A hydraulic cylinder raises each lift arm of a tractor hitch by pushing on a pin that stands out from the arm's side. That pin is your part, 40 a year.

The datum is the arm's inner face. The arm is 20 mm thick with a 32.3 mm hole, and the pin is welded in from the far side. The cylinder's eye has a spherical bearing: bore 25, ball 35.5 in diameter and 20 wide, with its middle 24 mm from the datum. The eye is 56 mm across and 16 wide, and leans by up to 5°. A 30 mm washer with an M10 bolt must hold the ball on.

The cylinder pushes with 20 kN, and more for an instant when a raised implement bounces on the closed valve.

The push acts 24 mm out from the arm, so the root bends with 20 kN × 24 mm = 0.48 kN m. In the 32 mm shank that is 150 MPa. Heat-treated 42CrMo4 leaves about four times that for the bounce; the price is that it must be preheated for the weld.

The pin is turned from both ends. A 40 mm collar, 14 mm long, rests on the arm's inner face and sets the ball's place. The collar's 3 mm bevel leaves the leaning eye free. Next to it the journal, 24.94 mm, sees 135 MPa with its tapped hole taken off.

The journal is 19.5 mm long, half a millimetre less than the ball, so the washer clamps the ball. A 2 mm bevel at the shank's far end makes the groove for the weld.

The model, in CadQuery:

```python
"""Arm pin. Along z from the arm's inner face toward the middle of the tractor."""

import cadquery as cq

PITCH = {3: 0.5, 4: 0.7, 5: 0.8, 6: 1, 8: 1.25, 10: 1.5, 12: 1.75, 14: 2, 16: 2, 20: 2.5}
RUN = 0.06
LINK_Y = 359
LINK_T = 20
RAM_Y = (283, 325)
RAM_EYE = dict(d=56, eye=16, ball=35.5, bore=25, wide=20)  # with a GE25 spherical bearing


def tapped_end(d, z, way, depth):
    """Corners (radius, z) of a blind tapped hole that enters at z, from its mouth to the drill's point."""
    core, floor = d - PITCH[d], depth + 3 * PITCH[d]
    return [
        (d / 2, z),
        (d / 2, z + way * depth),
        (core / 2, z + way * depth),
        (core / 2, z + way * floor),
        (0, z + way * (floor + 0.3 * core)),
    ]


NIP = 0.5  # a journal is this much shorter than the ball that is clamped on it
ARM_PIN_D, ARM_COLLAR_D = 32, 40
ARM_COLLAR = LINK_Y - LINK_T / 2 - RAM_Y[1] - RAM_EYE["wide"] / 2

journal, end = RAM_EYE["bore"] - RUN, ARM_COLLAR + RAM_EYE["wide"] - NIP

section = [
    (0, -LINK_T),
    (ARM_PIN_D / 2 - 2, -LINK_T),
    (ARM_PIN_D / 2, -LINK_T + 2),
    (ARM_PIN_D / 2, 0),
    (ARM_COLLAR_D / 2, 0),
    (ARM_COLLAR_D / 2, ARM_COLLAR - 3),
    (ARM_COLLAR_D / 2 - 3, ARM_COLLAR),
    (journal / 2 + 0.8, ARM_COLLAR),
    (journal / 2, ARM_COLLAR + 0.8),
    (journal / 2, end - 1),
    (journal / 2 - 1, end),
    *tapped_end(10, end, -1, 22),
]
pin = cq.Workplane("XZ").polyline(section).close().revolve(360, (0, 0, 0), (0, 1, 0))

result = pin
```
